Both ends of a toothed belt, 10 mm wide and 1.4 thick, are fixed on top of a gantry's carriage, and one end must be drawn toward the other to set the tension. The belt stands on edge, from 11 to 21 mm above the carriage, and pulls with up to 200 N. This part backs the smooth side of the belt. A grooved jaw on the other side has two M3 threads, 14 mm apart and 6.5 mm above the carriage. An M5 screw comes up through the carriage, 7 mm behind the belt's back. Two are used in each machine, 80 a year, and the same piece should serve at either end.

The piece is a block with three sets of holes, milled from 6061 flat bar: 22 long, 14 deep and 23 high, 2 mm higher than the belt. Its flat front backs the belt.

Two 3.4 mm holes pass the jaw's screws below the belt, so the belt isn't pierced. From below, an M5 thread 10.5 mm deep holds the block to the carriage. A 4.5 mm hole runs lengthwise at 18 mm height for an M4 tension screw that joins both blocks. That is only 2 mm above the belt's middle, so the pull hardly tips the block. But the hole also lies 6.7 mm behind the belt's middle, so 200 N turns the block sideways with 1.3 N m. The M5 screw must hold that: tightened to 5 N m once the tension is set, it presses with about 5 kN, and friction of 0.15 at a radius of 4 mm gives 3 N m. The drill for the M5 thread ends 2.8 mm below this hole. All holes lie symmetrically along the belt, so the block fits both ends.

The model, in build123d:

```python
"""Belt clamp. The belt's back lies on its face y = 0."""

from build123d import *

UP = (0, 0, 1)
DOWN = (0, 0, -1)
RIGHT = (1, 0, 0)
FRONT = (0, -1, 0)
BACK = (0, 1, 0)
SIDES = (-1, 1)
CUT = Mode.SUBTRACT
PITCH = {3: 0.5, 4: 0.7, 5: 0.8, 6: 1.0, 8: 1.25, 10: 1.5}
CLEAR = {3: 3.4, 4: 4.5, 5: 5.5, 6: 6.6, 8: 9}
CLAMP = (22, 14, 23)
CLAMP_SCREW_X = 7
CLAMP_SCREW_Z = 6.5
JACK_Z = 18


def place(x=0, y=0, z=0, up=UP, along=None):
    """A location whose z axis points along up."""
    return Plane((x, y, z), x_dir=along or (BACK if up[0] else RIGHT), z_dir=up).location


def drill(d, depth, spots=((0, 0, 0),), out=UP, mouth=0):
    """Holes into the face that looks toward out; mouth is the diameter of a 90 degree countersink."""
    with Locations(*[place(*spot, up=out) for spot in spots]):
        Cylinder(d / 2, depth, align=(Align.CENTER, Align.CENTER, Align.MAX), mode=CUT)
        if mouth:
            Cone(d / 2, mouth / 2, (mouth - d) / 2, align=(Align.CENTER, Align.CENTER, Align.MAX), mode=CUT)


def tap(d, depth, spots=((0, 0, 0),), out=UP):
    """Blind threads, with the tap drill three pitches deeper."""
    drill(d, depth, spots, out)
    drill(round(d - PITCH[d], 1), depth + 3 * PITCH[d], spots, out)


def slab(x0, x1, y0, y1, z0, z1, r, mode=Mode.ADD):
    """A plate with rounded corners."""
    with BuildSketch(Plane.XY.offset(z0)) as outline:
        with Locations(((x0 + x1) / 2, (y0 + y1) / 2)):
            RectangleRounded(x1 - x0, y1 - y0, r)
    extrude(outline.sketch, z1 - z0, mode=mode)


w, d, h = CLAMP
with BuildPart() as clamp:
    slab(-w / 2, w / 2, 0, d, 0, h, 1)
    tap(5, 10.5, [(0, d / 2, 0)], DOWN)
    drill(CLEAR[3], d, [(s * CLAMP_SCREW_X, 0, CLAMP_SCREW_Z) for s in SIDES], FRONT)
    drill(CLEAR[4], w, [(w / 2, d / 2 - 1, JACK_Z)], RIGHT)

result = clamp.part
```
